This is the outer frame of a wall-mounted car charger. It hides the screwed cover and frames a lit ring, and a fitter takes it off for service. Datum: unit centre on the wall, x right, y up, z out.

The ring is a rounded square 142 mm wide and 159 mm across the corners, with its face at z 98.8. Behind the frame lies the cover's flange, 190 mm wide from z 72 to 79. On top of the housing is a barb 8 mm wide, with its crest at y 97.4, a flat catch face at z 54 and a slope towards the front, ending at z 58. At the bottom the cover has a pad at y −97 with a blind hole at z 81 for a 3 mm screw driven upwards.

The whole unit may be 220 mm wide, 225 mm high and 110 mm deep. Expect sun, rain, −30 to +50 °C and knocks. Yearly need: 50,000.

Sun and rain point to ASA, which keeps its colour without paint. It is injection moulded in a textured tool with a 2.5 mm skin.

The frame measures 198 × 201 mm and ends at z 99, inside the room given. Its opening leaves 0.25 mm round the lit ring. The lower flank bulges by 3 mm, which makes room for the bottom screw's seat and the 7 mm recess for its head.

One screw is enough because the top hooks on. A tongue 26 mm wide and 1.5 mm thick reaches back 17 mm, with a 9 × 4 mm window that drops over the barb. It bends about 1 mm over 15 mm, so the strain is 1.5 × 1.5 × 1 / 15² = 1%, which ASA takes each time the frame comes off. Nothing stops a fitter from lifting the tongue too far. Slides in the mould form the window and the screw hole.

The model, in FreeCAD:

```python
"""Bezel."""

import math
import FreeCAD as App
import Part
from FreeCAD import Vector

WALL = 3
SKIN = 2.5
RIB = 1.5
DRAFT = 1
HALO = (71, 79.5, 230)
BEZEL_Z = 68
FRONT_Z = 99
DECK_Z = 95
BEZEL_ROWS = [(BEZEL_Z, (99, 113, 225), 0, 3), (93, (98, 112.5, 225), -24, 3), (97, (93.5, 108, 225), -68, 2.5),
              (FRONT_Z, (72, 80.5, 230), -90, 0)]
LOCK_Z, LOCK_SEAT, LOCK_PAD = 81, -98.7, -97  # screw under the bezel
CATCH_Y, CATCH_Z, CATCH_W, CATCH_H, EYE_W = 97.4, 54, 8, 4, 26  # barb on top of the tub and its eye


def turned(v, angle):
    return App.Rotation(Vector(0, 0, 1), angle).multVec(v)


def squircle(size, z=0, inset=0, bulge=0):
    """A rounded square of eight tangent arcs."""
    half, diagonal, flank = (v - inset for v in size)
    a, b = flank - half, flank - diagonal
    centre = (a * a - b * b) / (math.sqrt(8) * b - 2 * a)
    radius = diagonal - centre * math.sqrt(2)
    points = []
    for k, reach in enumerate((half, half, half, half + bulge)):
        turn = 2 * math.atan2(reach - radius - centre, centre)
        x, y = centre + radius * math.cos(turn), centre + radius * math.sin(turn)
        points += [turned(Vector(*p, z), 90 * k) for p in ((x, -y), (reach, 0), (x, y))]
        points.append(turned(Vector(diagonal, 0, z), 90 * k + 45))
    return Part.Wire([Part.Arc(*(points * 2)[k:k + 3]).toShape() for k in range(0, 16, 2)])


def lofted(wires):
    return Part.makeLoft(wires, True, True)


def patch(arcs):
    """The surface that a column of arcs controls, one arc per section."""
    poles, weights = [], []
    for a in arcs:
        first, last = a.FirstParameter, a.LastParameter
        middle = (first + last) / 2
        w = a.tangentAt(first).dot(a.tangentAt(middle))
        centre = a.Curve.Center
        poles.append([a.valueAt(first), centre + (a.valueAt(middle) - centre) * (1 / w), a.valueAt(last)])
        weights.append([1.0, w, 1.0])
    surface = Part.BSplineSurface()
    surface.buildFromPolesMultsKnots(poles, [4, 4], [3, 3], [0.0, 1.0], [0.0, 1.0], False, False, 3, 2, weights)
    return surface.toShape()


def bowl(rows, depth=0):
    """The smooth body that the control sections shape, or the one that lies so deep under its skin."""
    sections = []
    for (z, size, lean, bulge), mitre in zip(rows, (1, 1.15, 1.15, 1)):
        shift = turned(Vector(depth * mitre, 0, 0), lean)
        sections.append(squircle(size, z + shift.y, shift.x, bulge))
    patches = [patch(arcs) for arcs in zip(*(s.Edges for s in sections))]
    skin = Part.makeCompound([Part.Face(sections[0]), *patches, Part.Face(sections[-1])])
    skin.sewShape()
    return Part.makeSolid(skin.Shells[0])


def slab(size, root, tip, inset=0, draft=DRAFT):
    return lofted([squircle(size, root, inset), squircle(size, tip, inset + abs(tip - root) * math.tan(math.radians(draft)))])


def block(length, width, y, root, tip, draft):
    """A drafted rectangular block, centred on x = 0 and y, with its full size at the root."""
    wires = []
    for z in (root, tip):
        inset = abs(z - root) * math.tan(math.radians(draft))
        dx, dy = length / 2 - inset, width / 2 - inset
        corners = [Vector(-dx, y - dy, z), Vector(dx, y - dy, z), Vector(dx, y + dy, z), Vector(-dx, y + dy, z)]
        wires.append(Part.makePolygon(corners + corners[:1]))
    return lofted(wires)


def post(d, root, tip):
    """A drafted boss or core pin, d across at its tip."""
    length = abs(tip - root)
    return Part.makeCone(d / 2 + length / 100, d / 2, length, Vector(0, 0, root), Vector(0, 0, tip - root))


LOCK = App.Placement(Vector(0, LOCK_SEAT, LOCK_Z), App.Rotation(Vector(1, 0, 0), 90))


def catch_window(reach=4):
    return Part.makeBox(CATCH_W + 1, reach, CATCH_H, Vector(-(CATCH_W + 1) / 2, CATCH_Y - 1.2, CATCH_Z - 0.1))


bezel = bowl(BEZEL_ROWS)
screw_pad = block(10, 5, LOCK_PAD - 2.5, LOCK_Z - 5, LOCK_Z + 9, -DRAFT)
bezel = bezel.cut(bowl(BEZEL_ROWS, SKIN).cut(screw_pad))
bezel = bezel.cut(slab(HALO, DECK_Z, FRONT_Z + 1, -0.25))
for pin in (post(7, 4, 0), post(3.4, 1, -3)):
    bezel = bezel.cut(pin.transformed(LOCK.toMatrix()))
# a sprung eye drops over the barb and is lifted off with a fingernail
bezel = bezel.fuse(block(EYE_W, RIB, CATCH_Y - 0.25, BEZEL_Z, CATCH_Z - WALL, 0.6))
bezel = bezel.cut(catch_window())

result = bezel
Part.show(result)
```
